A solar robot beetle needs a big round head, up to 28 mm across and 22 mm wide, split down its middle; this is the left half. From the head's axis, the body's flat front lies 8.5 mm back. It has a square socket there, 4.8 mm wide and 4.3 mm deep, centred 2.7 mm below the axis and on the split. The right half has three 1.8 mm holes, 4.8 mm deep, at (1.5, 10.3), (-10.3, -1.5) and (4.6, -9.2) mm, with x toward the body and y up. An eye with a 6.3 mm bore pushes on at the side, on the axis. A mouth piece hangs from a T-shaped tab, 109° round from the body direction by way of the underside; its stem is 3 mm wide across the split and 4.6 mm long, with its middle 1 mm from that line toward the body. Everything is pushed together by hand. We make 100,000 a year.

The head only has to look right and weigh little, so it's a hollow ABS drum, 24.7 mm across, with rounded shoulders and 1.1 mm walls. This half is 10.4 mm wide and draws straight off its core.

The back is cut flat to meet the body. Half of a square tenon stands on it, 4.76 mm wide and 4 mm long; the right half brings the rest, and the socket then clamps the two together. Being square, the tenon keeps the head from turning. Crush ribs at its root take up moulding scatter.

Three pegs, 2.4 mm long, line the halves up. They slide in the 1.8 mm holes and are tight only at their roots, so a thumb can close them. Each stands on a solid column, 3.6 mm across. Opposite the right half's present holes, over 10 mm from the axis, the columns would merge with the drum's 1.1 mm wall and make it 3.7 mm thick or more, and the head would show three sinks on its outside. So pegs and columns stand 5 mm from the axis, at 60°, 180° and 300° from the body direction: there the columns reach only 6.9 mm out, clear of the drum's wall, and the eye's 14.6 mm flange covers any sink. The right half's designer is asked to move its holes, with the columns round them, to match: to (2.5, 4.33), (-5, 0) and (2.5, -4.33) mm. Both moulds must wait for that, because the pegs miss the present holes. For the eye there's a stub 2.8 mm long, ribbed in the same way and hollow, because a solid one would sink. A notch in the rim takes half of the mouth's stem with 0.08 mm to spare, and the closed head traps the tab behind its wall.

The part in build123d (millimetres):

```python
"""Left head."""

import functools
import math
from build123d import *

DRAFT, BORE_DRAFT, WALL, LEAD_IN = 1, 0.6, 1.1, 0.3
PRESS = 0.09
LIGHT_PRESS = 0.05
RIB_D, RIB_BITE, RIB_LEAD, RIB_L = 0.5, 0.1, 0.5, 2  # crush ribs take up the mouldings' scatter, and a thumb seats them with 20 to 35 N
PILOT_PLAY, SNUG, SNUG_L = 0.04, 0.012, 1.2  # a ribbed peg slides in its hole, but for a short band at its root
SOCKET_D = 4.8
BACK = 19.7
CHIN = Vector(-30.5, 2.5)
BROW_X = -23.3
DOWEL_D = 1.8
DOWEL_L = 2.4
TENON_L = 4
TENON_RIB_L = 1.5
PORT_WALL = 1
HEAD_PORT_X = 7
TAB_FIT = 0.08
HEAD_AT, HEAD_D, HEAD_HALF, HEAD_SHOULDER, HEAD_BLENDS = Vector(-34.6, 14.7), 24.7, 10.4, (1.6, 2.9), (4, 1.8)
HEAD_DOWELS = [(2.5, 4.33), (-5, 0), (2.5, -4.33)]  # clear of the drum's wall, and under the eye's flange, which hides any sink
EYE_BORE = 6.3
EYE_STUB_L = 2.8
MOUTH_SLOPE = 42
MOUTH_STEM_W = 3
MOUTH_STEM_L = 4.6
MOUTH_SEAM = -3.3


def polar(length, angle):
    return Vector(length * math.cos(math.radians(angle)), length * math.sin(math.radians(angle)))


def heading(a, b):
    return math.degrees(math.atan2(b.Y - a.Y, b.X - a.X))


FACE_SLOPE = heading(CHIN, Vector(BROW_X, BACK))
FACE_PLANE = Location(CHIN, (0, 0, FACE_SLOPE))  # X up the body's front face, Y forward
HEAD_ON_FACE = (FACE_PLANE.inverse() * Location(HEAD_AT)).position
NAPE = HEAD_ON_FACE.Y  # from the head's axis to its flat
LOW = (Align.CENTER, Align.CENTER, Align.MIN)


def post(at, d, root, tip, draft=BORE_DRAFT):
    """A round boss or core along Z that is d across at its tip and widens to its root."""
    ends = {tip: d / 2, root: d / 2 + abs(root - tip) * math.tan(math.radians(draft))}
    low, high = sorted(ends)
    base = Plane(origin=(*tuple(at)[:2], low))
    return Solid.make_cone(ends[low], ends[high], high - low, base) if draft else Solid.make_cylinder(d / 2, high - low, base)


def peg(at, d, root, tip):
    """A straight peg along Z with a lead-in at its tip."""
    r, back = d / 2, math.copysign(LEAD_IN, tip - root)
    section = Face(Wire.make_polygon([(0, 0, root), (r, 0, root), (r, 0, tip - back), (r - LEAD_IN, 0, tip), (0, 0, tip)]))
    return Solid.revolve(section, 360, Axis.Z).moved(Location(tuple(at)[:2]))


def rib(at, root, tip, d=RIB_D):
    """A crush rib along Z, pointed at its tip."""
    section = Face(Wire.make_polygon([(0, 0, root), (d / 2, 0, root), (d / 2, 0, tip - math.copysign(RIB_LEAD, tip - root)), (d / 10, 0, tip), (0, 0, tip)]))
    return Solid.revolve(section, 360, Axis.Z).moved(Location(tuple(at)[:2]))


def ribbed_peg(at, hole, root, tip, press):
    """A peg that slides into that hole; only a band and three short ribs at its root are tight."""
    way = math.copysign(1, tip - root)
    rib_tip = root + way * min(RIB_L, 0.6 * abs(tip - root))
    crests = [Vector(at) + polar(hole / 2 + RIB_BITE - RIB_D / 2, angle) for angle in (0, 120, 240)]
    return peg(at, hole - PILOT_PLAY, root, tip).fuse(peg(at, hole + press, root, root + way * SNUG_L), *[rib(crest, root, rib_tip) for crest in crests])


@functools.cache
def half_tenon():
    """One side of a square peg that stands along Y on its shoulder, with a window through it and short ribs at its root."""
    width, crest = SOCKET_D - PILOT_PLAY, SOCKET_D / 2 + RIB_BITE - RIB_D / 2
    with BuildPart() as tenon:
        Box(width, width, TENON_L, align=LOW)
        chamfer(tenon.faces().sort_by(Axis.Z)[-1].edges(), LEAD_IN)
        Box(SOCKET_D + SNUG, SOCKET_D + SNUG, SNUG_L, align=LOW)
        for hand in (-1, 1):
            add(rib((hand * crest, 0), 0, TENON_RIB_L))
            add(rib((hand * (width - WALL) / 2, -crest), 0, TENON_RIB_L))
        with Locations((0, 0, TENON_L / 2)):
            Box(width - 2 * WALL, 2 * width, TENON_L - 2 * PORT_WALL, mode=Mode.SUBTRACT)
        split(bisect_by=Plane.XZ)
    return Rot(-90, 0, 0) * tenon.part


def head_form(inset=0):
    """Half of the drum, less inset all round. X points into the body's front face."""
    radius, half = HEAD_D / 2 - inset, HEAD_HALF - inset
    with BuildPart() as form:
        with BuildSketch(Plane.XZ) as section:
            waist = half - HEAD_SHOULDER[1] + inset / 2
            corners = [(radius - waist * math.tan(math.radians(DRAFT)), waist), (radius - HEAD_SHOULDER[0] + inset / 2, half)]
            Polygon((0, 0), (radius, 0), *corners, (0, half), align=None)
            for corner, blend in zip(corners, HEAD_BLENDS):
                fillet(section.vertices().sort_by_distance(corner)[0], blend - inset)
        revolve(axis=Axis.Z)
        split(bisect_by=Plane(origin=(NAPE - inset, 0, 0), z_dir=(-1, 0, -math.tan(math.radians(DRAFT)))))
    return form.part


HEAD_TURN = FACE_SLOPE - 90  # the head's X points square into the body's front face
MOUTH_PLANE = Location((0, 0), (0, 0, -90 - MOUTH_SLOPE - HEAD_TURN))  # in the head: X out to the mouth, Y back toward the body


def mouth_notch():
    with BuildPart() as notch:
        with Locations(MOUTH_PLANE * Pos(HEAD_D / 2 - WALL / 2, -MOUTH_SEAM - MOUTH_STEM_L / 2)):
            Box(WALL + 2, MOUTH_STEM_L + 2 * TAB_FIT, MOUTH_STEM_W / 2 + TAB_FIT, align=LOW)
    return notch.part


@functools.cache
def head_half():
    with BuildPart() as part:
        add(head_form())
        add(ribbed_peg((0, 0), EYE_BORE, HEAD_HALF, HEAD_HALF + EYE_STUB_L, PRESS))
        seat = Location((NAPE, HEAD_PORT_X - HEAD_ON_FACE.X), (0, 0, -90))
        add(seat * half_tenon())
        with Locations(seat):
            Box(SOCKET_D + WALL, WALL / 2, SOCKET_D / 2 + WALL / 2, align=(Align.CENTER, Align.MAX, Align.MIN))
        add(head_form(WALL), mode=Mode.SUBTRACT)
        add(post((0, 0), EYE_BORE - 2 * WALL, HEAD_HALF - WALL, HEAD_HALF + EYE_STUB_L - WALL), mode=Mode.SUBTRACT)
        add(mouth_notch(), mode=Mode.SUBTRACT)
        for at in HEAD_DOWELS:
            add(post(at, DOWEL_D + 1.8, HEAD_HALF - WALL / 2, 0) & head_form(WALL / 2))
    return part.part


with BuildPart() as part:
    add(head_half())
    for at in HEAD_DOWELS:
        add(ribbed_peg(at, DOWEL_D, 0, -DOWEL_L, LIGHT_PRESS))

result = part.part
```
